Design the nut that clamps a ball bearing's inner ring to a vertical shaft and also lifts oil into that bearing. It turns at 90,000 rpm, in ester oil vapour.

Datum is the bearing's lower face; distances run downward. The inner ring is 5 mm bore and 8.5 mm outside. The shaft is 5 mm in diameter down to 2.7 mm, 3 mm in diameter from there to 4.2 mm, then threaded M4 x 0.7 down to 8.7 mm, where it ends. Two oil-soaked felt tongues, 6.5 mm apart, touch the nut between 8.8 and 9.8 mm. A cup floor lies at 12.8 mm, and a fixed ring with an 11 mm bore surrounds the upper part.

A tool can reach it only from below. It must come off for bearing service. We build 1,500 a year.

Spin can do the pumping if the outside widens toward the bearing. I use a smooth cone, 6.5 mm at the tip and 8.2 mm at the bearing over 12 mm. Near the top, rotation drives the oil film along the slope at about 9,425² x 0.004 x 0.07 = 25,000 m/s². Grooves or spanner flats would throw the oil off.

At the tongues the cone is 6.8 to 6.95 mm across, so each felt is pressed by about 0.2 mm.

A thread alone would not centre the nut well enough at this speed. The top 3.5 mm is bored to 5 mm and registers on 2.7 mm of the shaft's bearing seat. The tip has a 4 mm hexagon socket, 3 mm deep, leaving 0.9 mm of wall at its corners. Free-cutting 303 stainless suits turning the cone, thread and register together; it is then passivated.

The part in CadQuery (millimetres):

```python
"""Oil nut. A smooth cone that centres on the bearing's seat and takes a hexagon key in its tip.

z = 0 is the tip and z points up; the bearing's lower face, the brief's datum, lies at z = 12.
"""

import math
import cadquery as cq

EDGE = 0.2  # broken edges
M4_D = 4
BEARING_BORE = 5
NUT_L, NUT_TIP_D, NUT_D, NUT_REGISTER_L, NUT_KEY, NUT_PILOT, NUT_KEY_DEPTH = 12, 6.5, 8.2, 3.5, 4, 4.1, 3

OIL_CONE = [(NUT_TIP_D / 2, 0), (NUT_D / 2, NUT_L)]
NUT_BORE = [
    (NUT_PILOT / 2, 0),
    (NUT_PILOT / 2, NUT_KEY_DEPTH),
    (M4_D / 2, NUT_KEY_DEPTH),
    (M4_D / 2, NUT_L - NUT_REGISTER_L),
    (BEARING_BORE / 2, NUT_L - NUT_REGISTER_L),
    (BEARING_BORE / 2, NUT_L - EDGE),
    (BEARING_BORE / 2 + EDGE, NUT_L),
]

key = cq.Workplane("XY").polygon(6, NUT_KEY / math.cos(math.pi / 6)).extrude(NUT_KEY_DEPTH)

nut = (
    cq.Workplane("XZ")
    .polyline(OIL_CONE + NUT_BORE[::-1])
    .close()
    .revolve(360, (0, 0, 0), (0, 1, 0))
    .cut(key)
)

result = nut
```
